At the end of each arm of a toy quadcopter, this part must meet a flat wall before the rotor does, whether the craft drifts along its arm or 45 degrees to either side. Measured from the rotor's axis and the body's seam, in mm, the rotor is 141.5 across, with its blade tips above height 34; the pod's top at height 8 has two 2.55 holes at (8.6, ±11.6), open down to height 2, and a seat at height 8.3 for a 1.4 x 5 screw at (17.8, 0). One part may have to stop the whole 125 g craft at 1.5 m/s, which is 0.14 J, and owners replace it at home; 400,000 a year.

The shield should flex and spring back, so it is moulded in PP as an open fan of rods. A solid skirt would sit in the rotor's wash.

The rim has a 78 mm radius about a point 7.5 mm outboard of the rotor. It spans about 49 degrees to each side before its corners turn in, which covers the 45 degrees asked, and it stays at least 10 mm outside the blade tips. An inward push also lifts it, so the spokes must stop the craft before they rise into the blades. In PP of 1400 MPa, spokes 2.6 mm thick and 66 mm long, free to lift at the rim, would buckle at about 1.8 N each. That is 5.3 N for all three, or 0.05 J over 10 mm against the 0.14 J asked, so the guard could reach the turning blades. Each side spoke must be able to stop the craft alone, since a blow at 45 degrees lands almost wholly on one. So the spokes are 5.5 mm thick and buckle at about 36 N each; being round, they have no weaker side. A 2.8 mm bow between the posts and the eye would yield at about 65 N mm, where such a spoke brings some 780, so a solid plate 5 mm thick and at least 8 mm wide joins them, which holds about 1000.

The guard weighs about 6.9 g, 4.6 g more than with the thin spokes and bow, which brings the craft to 143 g and the blow to 0.16 J. One spoke takes that up in 4.5 mm, out of the 14 mm between wall and blades at 45 degrees, while its end rises about 22 mm and its outer fibres stretch 3.4%, short of the 6% or more at which PP yields. At 1400 MPa that would take 48 MPa, though, and PP bears only the 30 or so counted for bow and plate. Past about 490 N mm, or 14 mm of rise, a spoke therefore softens, and it may give and rise more than these sums say. So all rods lie level at height 12: they clear the pod, the push runs along them, and under the blade tips the spokes' tops rise to about 32, below the 34 there, which leaves only 2 mm for that softening. The rim rises further, but outside the tips. A crash test has to show that this is enough, also with the craft leaning into the wall, when the push can bend the rim down instead and pry at the screw. So low, the rim keeps the wall off the blades only while the craft leans toward it by less than about 20 degrees.

The four guards' extra 18 g take about 23% more power in hover, so flights get almost a fifth shorter; the lead engineer has to accept that or find a larger cell.

Three 5.5 mm spokes carry a rim of 3.2 x 3 mm. The middle spoke flattens and widens to 9.6 mm where it meets the rim. All rods lie in one plane, so the mould parts through their middles without slides. The plate is the slowest to cool, at about 45 s, so the gate sits there.

Two 2.4 mm pegs, 6 mm deep, take sideways and tipping loads. One screw in a sunk eye holds the part down, so a swap needs a single screw. The blow pulls at it with up to about 80 N, which the crash test must cover too.

The model, in CadQuery:

```python
"""Guard."""

import math
import cadquery as cq

DRAFT = 0.7
SLOPE = math.tan(math.radians(DRAFT))
LEAD = 0.3  # the chamfer that leads a pin, peg or boss into its hole
UP, DOWN = 1, -1
POD = {UP: (8, 4, 2), DOWN: (12.5, 5.5, 5)}  # height, edge radius, lean of the side
SMALL_CLEAR = 1.6
GUARD_R, GUARD_CENTRE, GUARD_ANGLE, GUARD_CORNER_R = 78, 7.5, 52, 4
GUARD_Z = 12  # the middles of all rods, so that a push runs along the spokes
SPOKE_D, GUARD_RIM_D = 5.5, 3.2  # one spoke can stop the craft
PLATE_T, PLATE_EDGE = 5, 4  # thickness, and reach round the middles of posts and eye
POST_X, POST_Y, POST_D, POST_TOP = 8.6, 11.6, 6.4, 15.2
EYE_X, EYE_D, EYE_SINK_D, EYE_FOOT, EYE_SEAT = 17.8, 7.4, 2.9, 8.3, 9.6
PEG_D = 2.4
PEG_L = 6


def polar(r, angle, x=0):
    return x + r * math.cos(math.radians(angle)), r * math.sin(math.radians(angle))


def peg(d, root, tip):
    """A drafted pin or boss with a lead-in chamfer at its tip."""
    shoulder = tip + math.copysign(LEAD, root - tip)
    return (
        cq.Workplane("XZ")
        .polyline([
            (0, tip),
            (d / 2 - LEAD, tip),
            (d / 2, shoulder),
            (d / 2 + abs(root - shoulder) * SLOPE, root),
            (0, root),
        ])
        .close()
        .revolve(360, (0, 0, 0), (0, 1, 0))
    )


def rod(path, sizes):
    """A level rod of oval sections (width, height), evenly spaced along a line at the guard's height."""
    sections = []
    for k, (width, height) in enumerate(sizes):
        t = k / (len(sizes) - 1)
        ahead = path.tangentAt(t)
        across = cq.Vector(0, 0, 1).cross(ahead)
        sections.append(cq.Wire.makeEllipse(width / 2, height / 2, path.positionAt(t), ahead, across))
    return cq.Solid.makeLoft(sections)


def level(x, y=0):
    return cq.Vector(x, y, GUARD_Z)


tip, corner = GUARD_CENTRE + GUARD_R, level(*polar(GUARD_R, GUARD_ANGLE, GUARD_CENTRE))

# the round between spoke and rim touches both
start, middle = level(POST_X, POST_Y), level(GUARD_CENTRE)
along = (corner - start).normalized()
inward = cq.Vector(along.y, -along.x, 0)
offset = start + inward * GUARD_CORNER_R - middle
reach = -offset.dot(along) + math.sqrt(
    (GUARD_R - GUARD_CORNER_R) ** 2 - offset.dot(offset) + offset.dot(along) ** 2
)
bend_centre = middle + offset + along * reach
outward = (bend_centre - middle).normalized()
bend_start = bend_centre - inward * GUARD_CORNER_R
bend_middle = bend_centre + (outward - inward).normalized() * GUARD_CORNER_R
bend_end = bend_centre + outward * GUARD_CORNER_R

spoke = cq.Edge.makeLine(start, bend_start)
bend = cq.Edge.makeThreePointArc(bend_start, bend_middle, bend_end)
rim = cq.Edge.makeThreePointArc(bend_end, level(tip), level(bend_end.x, -bend_end.y))
full, slim = (SPOKE_D, SPOKE_D), (GUARD_RIM_D, GUARD_RIM_D - 0.2)
narrowing = [tuple(a + (b - a) * t for a, b in zip(full, slim)) for t in (0, 0.15, 0.4, 0.65, 0.85, 0.96, 1)]
sides = [rod(spoke, [full] * 9), rod(bend, narrowing)]
fork = level(tip - 6.7)
posts = [(POST_X, POST_Y), (POST_X, -POST_Y)]

# the plate that carries a spoke's bending to the posts and the screw
guard = (
    cq.Workplane("XY", origin=(0, 0, EYE_FOOT))
    .polyline([(POST_X, -POST_Y), (EYE_X, 0), (POST_X, POST_Y)])
    .close()
    .offset2D(PLATE_EDGE)
    .extrude(PLATE_T)
)
guard = guard.union(
    cq.Workplane("XY", origin=(0, 0, POD[UP][0]))
    .pushPoints(posts)
    .circle(POST_D / 2)
    .extrude(POST_TOP - POD[UP][0])
)
guard = guard.union(
    cq.Workplane("XY", origin=(EYE_X, 0, EYE_FOOT)).circle(EYE_D / 2).extrude(POST_TOP - EYE_FOOT)
)
guard = guard.faces(">Z").edges().fillet(0.7)

rods = [*sides, *[side.mirror("XZ") for side in sides], rod(rim, [slim] * 13)]
guard = guard.union(cq.Workplane("XY").newObject(rods))
guard = guard.union(cq.Workplane(obj=rod(cq.Edge.makeLine(level(EYE_X + 1.7), fork), [full] * 9)))
guard = guard.union(
    cq.Workplane(
        obj=rod(
            cq.Edge.makeLine(fork, level(tip - 0.7)),
            [full, (5.6, 5.3), (5.9, 4.9), (6.4, 4.3), (7.2, 3.6), (8.2, 2.9), (9.6, 2.2)],
        )
    )
)

for x, y in posts:
    guard = guard.union(peg(PEG_D, POD[UP][0], POD[UP][0] - PEG_L).translate((x, y, 0)))

guard = guard.cut(
    cq.Workplane("XY", origin=(EYE_X, 0, EYE_SEAT)).circle(EYE_SINK_D / 2).extrude(POST_TOP - EYE_SEAT)
)
guard = guard.cut(
    cq.Workplane("XY", origin=(EYE_X, 0, EYE_FOOT)).circle(SMALL_CLEAR / 2).extrude(EYE_SEAT - EYE_FOOT)
)

result = guard
```
